A servo saver lets a car's steering arm give way in a crash. This piece sits on the servo's output and carries the arm. Heights are from the end face of the output spline.

- Spline: steel, 25 teeth, 5.9 mm over the tips and 5.4 at the roots, 2.2 long.
- The servo case lies 3.1 mm below that face.
- The acetal arm rests on this piece and will be shaped to match it. Its spring pocket's floor is at 2.7. Its guide sleeve, 4.3 across, comes down to 0.4.
- A spring presses the arm down with 59 N, and with 113 N when it has lifted 1.2 mm.
- The arm must give at about 0.5 to 0.6 N·m, turn 18° either way within that lift, and come back. Assume a friction of 0.2, dry.
- Free space round the axis: 10 mm across.

Turning has to become lift, so the top is a ring of four V lobes, 8.5 mm across outside and 1.9 mm high. The spring's force nearly doubles over the lift. The flanks are therefore crowned at a 3.5 mm radius, and the working slope eases from 56° to 43°. At 3.28 mm mean radius that gives 0.49 N·m at the start and 0.57 at the end, counting the spring's rubbing. The flanks are steep enough to bring the arm back.

Glass-filled nylon differs from the arm's acetal and runs dry against it. Injection moulding forms the lobes and the spline without cutting.

The spline socket is 1.9 mm deep: 590/2.8 = 210 N spread over 25 teeth is about 20 MPa. A 4.6 mm hole inside the lobes clears the sleeve, and the ledge beneath it rests on the steel. The true friction must be measured.

The model, in build123d:

```python
"""Saver hub. Its origin is on the axis at its foot, 1.9 below the spline's end face; z points up, toward the arm.
Only SPLINE_TOP and SAVER_Z, the heights of that face and of the foot, count from the underside of the servo."""

from math import acos, asin, atan, cos, degrees, hypot, radians, sin, tan
from build123d import *

DRAFT = 0.6
SPLINE_DRAFT = 0.3
LEAD_IN = 0.3
SPLINE_TEETH = 25
SPLINE_D = 5.9
SPLINE_ROOT = 5.4
SPLINE_TOP = 41.6
SAVER_Z = 39.7
BARREL_D = 8.5
GIVE, LIFT = 18, 1.2  # degrees by which a blow turns the arm, and its lift there: all that this spring has room for
LOBES, CAM_Z, OVERLAP, TIP_GAP = 4, 2.2, 0.6, 0.1  # CAM_Z: the valleys; OVERLAP: what still engages at full lift
CAM_H = LIFT + OVERLAP + 2 * TIP_GAP
CAM_BORE = 4.6
CAM_R, FLANK_R = (CAM_BORE + BARREL_D) / 4, 3.5  # the flanks' mid radius, and their crown there
SOCKET_DEPTH = SPLINE_TOP - SAVER_Z
SEAT_Z = 4.6
UP = (Align.CENTER, Align.CENTER, Align.MIN)


def level(z):
    return Plane.XY.offset(z)


def drafted(plan, height, angle, mode=Mode.ADD):
    """Extrudes a level sketch up or down, with its sides leaning in."""
    with BuildPart() as solid:
        extrude(plan, abs(height), dir=(0, 0, height))
        sides = solid.faces().filter_by(lambda face: abs(face.normal_at().Z) < 0.1)
        draft(sides, Plane(plan.face().center(), z_dir=(0, 0, height)), angle)
    add(solid.part, mode=mode)


def peg(d, z0, z1, at=((0, 0),), draft=DRAFT, mode=Mode.ADD):
    """Round bosses or cored holes along z: d across at z0, narrowing toward z1."""
    height = abs(z1 - z0)
    with Locations(*[Location((x, y, z0), (0 if z1 > z0 else 180, 0, 0)) for x, y in at]):
        if draft:
            Cone(d / 2, d / 2 - height * tan(radians(draft)), height, align=UP, mode=mode)
        else:
            Cylinder(d / 2, height, align=UP, mode=mode)


def lead_in(d, z, way, at=((0, 0),), size=LEAD_IN):
    """Chamfers the mouth of a hole that runs up (way 1) or down (way -1) from z."""
    peg(d + 2 * size, z, z + way * size * 1.2, at, 45, Mode.SUBTRACT)


def spline(z):
    """The standard servo spline: 25 teeth, 5.9 across."""
    flank = [(SPLINE_ROOT, -0.42), (SPLINE_D, -0.1), (SPLINE_D, 0.1), (SPLINE_ROOT, 0.42)]
    with BuildSketch(level(z)) as plan:
        Polygon(*[Vector(d / 2, 0).rotate(Axis.Z, 360 * (k + part) / SPLINE_TEETH)
                  for k in range(SPLINE_TEETH) for d, part in flank], align=None)
    return plan.sketch


def cam_flank():
    """Angles and rises up a flank. Unrolled at mid radius, it is two arcs that meet where it is steepest; each gives half the lift."""
    run = CAM_R * radians(GIVE)
    steepest = atan(LIFT / run) + asin(hypot(run, LIFT) / (4 * FLANK_R))
    points = []
    for k in range(-4, 5):
        rise = CAM_H * k / 8
        aside = FLANK_R * (sin(steepest) - sin(acos(cos(steepest) + abs(rise) / FLANK_R)))
        points.append((90 / LOBES + degrees(aside / CAM_R) * (1 if k > 0 else -1), CAM_H / 2 + rise))
    return points


def cam_crown():
    """All that lies under the cam face. One lobe points along the arm, so that no notch lies at a corner of the arm's root."""
    up = cam_flank()
    down = [(360 / LOBES - angle, rise) for angle, rise in reversed(up)]
    with BuildPart() as lobe:
        valley, tip, middle = [(-up[0][0], 0), up[0]], [up[-1], down[0]], len(up) // 2
        for stretch in (valley, up[:middle + 1], up[middle:], tip, down[:middle + 1], down[middle:]):
            for angle, rise in stretch:
                with BuildSketch(Plane.XZ.rotated((0, 0, angle))):
                    with Locations((1, 0)):
                        Rectangle(BARREL_D, CAM_Z + rise, align=Align.MIN)
            loft()
    with BuildPart() as crown:
        with PolarLocations(0, LOBES, -90 + 180 / LOBES):
            add(lobe.part)
    return crown.part


with BuildPart() as hub:
    add(cam_crown())
    peg(BARREL_D, 0, CAM_Z + CAM_H - TIP_GAP, mode=Mode.INTERSECT)
    peg(CAM_BORE, SEAT_Z, SOCKET_DEPTH, mode=Mode.SUBTRACT)
    drafted(spline(0), SOCKET_DEPTH, SPLINE_DRAFT, Mode.SUBTRACT)
    lead_in(SPLINE_ROOT, 0, 1)

result = hub.part
```
